- What it does: keeps warmth and damp off the steel cover of a tank at −20 °C, in a room at 30 °C. It comes off for service.
- Datum: cover's top face, middle of the tank. Cover and rim measure 186 x 320 mm, corners 30; nuts and screw ends hang below the rim to z −12, and the tank's own insulation, of the same outline, begins at z −13.
- Filler funnel: floor at z 12, spout 34 mm at (0, −61) in a rubber ring 48 mm wide and 2 high, two 3 mm pegs 6 long at (−23, −81) and (23, −41).
- Motor, 57 mm square, at (0, 64), on a foot 76 x 72 x 3 with four screw heads 3.1 high on it; sleeved pipes of 24 mm at (±41, 64), which bend to the rear from z 3 on, radius 24, and come out before the cap.
- Two sensors at (±35, 6): 10 mm stems, nuts 5 high.
- Eight screw heads, 8 x 3.1, at (±73, ±140), (±86, 0), (0, ±153).
- Housing walls 217 mm apart. At the rear, the overflow pipe's sleeve passes under the skirt at x 0, its top at z −34.
- 2,500 a year.

Twelve millimetres lie between cover and funnel, and rigid polyurethane foam fills them. The loss is then about 0.06 m² x 50 K x 0.025 / 0.012 = 6 W.

The rim's edge and its nuts are as cold as the cover, so the cap gets a skirt. It is about 6 mm thick and reaches 34 mm down, past the nuts and 21 mm over the insulation below. Its inside is 2 mm wider than the rim where it starts and opens by 1°. A play of 0.2 mm would be too tight to lift off by hand: cover and rim can lie 0.5 mm out of line in their 4.5 mm screw holes, and a foam moulding 320 mm long can vary by about 1 mm, which makes 1.5 mm together.

Moulding forms the neighbours' pockets from below: 50 mm for the rubber ring, 20 mm for the sensor nuts, 10 mm for the screw heads. Motor and pipes share one opening, 59 mm square with a slot 29.6 mm wide across it. The slot reaches 12 mm before the pipes' axis and 17 mm behind it, to clear their bends: at the cap's top the sleeves reach 16 mm behind their axis, and a slot that reached only 12 mm there would cut 4 mm into their 6 mm of foam. At the cover this leaves 5 mm of air behind each sleeve, which the bend closes to 1 mm at the top. The motor's foot has a recess 7 mm deep. Two small holes take the funnel's pegs and keep it square.

CAD program (build123d, mm):

```python
"""Jacket cap."""

from build123d import *

DRAFT = 1
LID_Y = 171
RISER = (12, 1)
TANK_Y, RIM_Z, FLANGE, FLANGE_R = 232, 412, (186, 320), 30  # the foam jacket has the flange's outline
SPACER = (7, 4.3, 2)
COVER_T = 2
COVER_Z = RIM_Z + SPACER[2] + COVER_T  # its top face
CAP_T, CAP_WALL, CAP_SKIRT = 12, 8, 34  # foam over the cover
CAP_PLAY = 2  # the skirt's inside is so much wider than the rim, to lift off by hand
RISER_SLOT, BEND_ROOM = RISER[0] + 12.6, 5  # slot for the sleeved risers, and what it gains behind them for their bends
CAP_Z = COVER_Z + CAP_T
POSTS, RIM_BOLTS = [(x, y) for x in (-73, 73) for y in (-140, 140)], [(-86, 0), (86, 0), (0, -153), (0, 153)]  # from the tank's middle
SPOUT_D = 34
SPOUT_HOLE = 40
FUNNEL_PEGS, FUNNEL_PEG = [(-23, -20), (23, 20)], (3, 6)  # they keep the funnel square
PROBE_AT = (-35, 238)
LEVEL_AT = (35, 238)
PUMP_Y = 296
RISER_X = 41
MOTOR_D = 57
STOOL = (76, 72)
STOOL_T = 3
HIGH = (Align.CENTER, Align.CENTER, Align.MAX)
COVER = Pos(0, TANK_Y, COVER_Z)
FUNNEL = Pos(0, LID_Y, CAP_Z)
MOTOR_FOOT = Pos(0, PUMP_Y, COVER_Z)
COVER_SCREWS = [COVER * Pos(x, y) for x, y in POSTS + RIM_BOLTS]
SENSORS = [Pos(*at, COVER_Z) for at in (PROBE_AT, LEVEL_AT)]


def revolved(*profile):
    """Round piece from (diameter, z) corners."""
    with BuildPart() as piece:
        with BuildSketch(Plane.XZ):
            Polygon(*[(d / 2, z) for d, z in profile], align=None)
        revolve(axis=Axis.Z)
    return piece.part


pocket = lambda d, deep, bore=0: revolved((0, 0), (d, 0), (d - 0.4, deep), *[(bore + 0.4, deep), (bore, CAP_T), (0, CAP_T)] if bore else [(0, deep)])
with BuildPart() as cap:
    with BuildSketch(Plane.XY.offset(-CAP_SKIRT)):
        RectangleRounded(FLANGE[0] + 2 * CAP_WALL, FLANGE[1] + 2 * CAP_WALL, FLANGE_R + CAP_WALL)
    extrude(amount=CAP_SKIRT + CAP_T, taper=DRAFT)
    fillet(cap.faces().sort_by(Axis.Z)[-1].edges(), 4)
    with BuildSketch():
        RectangleRounded(FLANGE[0] + CAP_PLAY, FLANGE[1] + CAP_PLAY, FLANGE_R + CAP_PLAY / 2)
    extrude(amount=-CAP_SKIRT, taper=-DRAFT, mode=Mode.SUBTRACT)
    with BuildSketch(Plane(COVER.inverse() * MOTOR_FOOT)):
        RectangleRounded(STOOL[0] + 2, STOOL[1] + 2, 5)
    extrude(amount=STOOL_T + 4, taper=DRAFT, mode=Mode.SUBTRACT)
    with BuildSketch(Plane(COVER.inverse() * MOTOR_FOOT)):  # motor and risers
        RectangleRounded(MOTOR_D + 2, MOTOR_D + 2, 5)
        with Locations((0, BEND_ROOM / 2)):
            RectangleRounded(2 * RISER_X + RISER_SLOT, RISER_SLOT + BEND_ROOM, RISER_SLOT / 2)
    extrude(amount=CAP_T, taper=DRAFT, mode=Mode.SUBTRACT)
    for places, room in (([Pos(0, LID_Y, COVER_Z)], pocket(SPOUT_HOLE + 10, 3, SPOUT_D + 0.5)), (SENSORS, pocket(20, 6, 10.5)), (COVER_SCREWS, pocket(10, 4))):
        with Locations(*[COVER.inverse() * place for place in places]):
            add(room, mode=Mode.SUBTRACT)
    with Locations(*[COVER.inverse() * FUNNEL * Pos(*at) for at in FUNNEL_PEGS]):
        Cone(FUNNEL_PEG[0] / 2 - 0.05, FUNNEL_PEG[0] / 2 + 0.1, FUNNEL_PEG[1] + 1, align=HIGH, mode=Mode.SUBTRACT)

result = cap.part
```
